A gauge wheel on a planter turns on one sealed double-row bearing, 17 × 40 × 17.5 mm. The hub joins that bearing to the wheel's sheet steel rim.

Datum is the rim's outboard face.
- Rim: 3 mm sheet with a 36 mm centre hole; three M6 screws on a 35 mm radius, with button heads 10.5 mm across on the hub side.
- Bearing: lies directly against the rim and extends outboard from it.
- Axle bolt: a 25 mm head bears on the inner ring from outboard, and the hub must turn clear of it.
- Load: 900 N on the tyre, 30 mm inboard of the datum, at times 1800 N; about 110 N sideways at 203 mm radius.
- The outer ring must not creep or walk out.

800 hubs a year, for muddy fields.

Everything that matters here is round and concentric, so the hub is turned from free-cutting steel, then milled for the screw heads and powder coated.

The bearing seat is bored to 39.98 mm, a light press that stops the outer ring creeping. It is 17.7 mm deep for a 17.5 mm bearing and ends in a lip with a 32 mm bore. The rim's 36 mm hole closes the other side, so the bearing is trapped between lip and rim without a circlip. The lip leaves 3.5 mm round the axle bolt's head.

The flange is 86 mm across and 3 mm thick at its edge. It rises as a cone to the 47 mm boss, because the offset wheel load bends it most near the boss. Three 14 mm wide pockets cut through the cone give the screw heads flat seats.

CAD program (FreeCAD, mm):

```python
"""Wheel hub."""

import math

import FreeCAD as App
import Part
from FreeCAD import Vector

CHAMFER = 0.5
BEARING_D = 40
BEARING_W = 17.5
BEARING_SEAT = BEARING_D - 0.02  # 40 N7
HUB_SCREWS = 3
HUB_SCREW_R = 35
CLEAR_6 = 6.6
HUB_R, HUB_FLANGE_T, HUB_CONE, HUB_BOSS_R, HUB_L, HUB_BORE, HUB_POCKET = 43, 3, 12, 23.5, 20.5, 32, 14
HUB_SEAT = BEARING_W + 0.2
HUB_ROUND = 2

AXIS = Vector(0, 0, 1)

seat = BEARING_SEAT / 2
round_start = Vector(HUB_BOSS_R, 0, HUB_L - HUB_ROUND)
round_end = Vector(HUB_BOSS_R - HUB_ROUND, 0, HUB_L)
bulge = HUB_ROUND * (1 - math.sqrt(0.5))
round_mid = Vector(HUB_BOSS_R - bulge, 0, HUB_L - bulge)
outline = Part.makePolygon([
    round_end,
    Vector(HUB_BORE / 2, 0, HUB_L),
    Vector(HUB_BORE / 2, 0, HUB_SEAT),
    Vector(seat, 0, HUB_SEAT),
    Vector(seat, 0, CHAMFER),
    Vector(seat + CHAMFER, 0, 0),
    Vector(HUB_R, 0, 0),
    Vector(HUB_R, 0, HUB_FLANGE_T),
    Vector(HUB_BOSS_R, 0, HUB_CONE),
    round_start,
])
rounding = Part.Arc(round_start, round_mid, round_end).toShape()
profile = Part.Face(Part.Wire(outline.Edges + [rounding]))
hub = profile.revolve(Vector(0, 0, 0), AXIS, 360)

# screw pockets, round towards the boss and open at the rim
r = HUB_POCKET / 2
inner = Vector(HUB_SCREW_R, -r, HUB_FLANGE_T)
outer = Vector(HUB_SCREW_R, r, HUB_FLANGE_T)
sides = Part.makePolygon([
    inner,
    inner + Vector(HUB_POCKET, 0, 0),
    outer + Vector(HUB_POCKET, 0, 0),
    outer,
])
end = Part.Arc(outer, Vector(HUB_SCREW_R - r, 0, HUB_FLANGE_T), inner).toShape()
pocket = Part.Face(Part.Wire(sides.Edges + [end])).extrude(Vector(0, 0, HUB_L))
hole = Part.makeCylinder(CLEAR_6 / 2, HUB_L, Vector(HUB_SCREW_R, 0, 0))

for i in range(HUB_SCREWS):
    angle = i * 360 / HUB_SCREWS
    hub = hub.cut(pocket.rotated(Vector(0, 0, 0), AXIS, angle))
    hub = hub.cut(hole.rotated(Vector(0, 0, 0), AXIS, angle))

result = hub.removeSplitter()
Part.show(result)
```
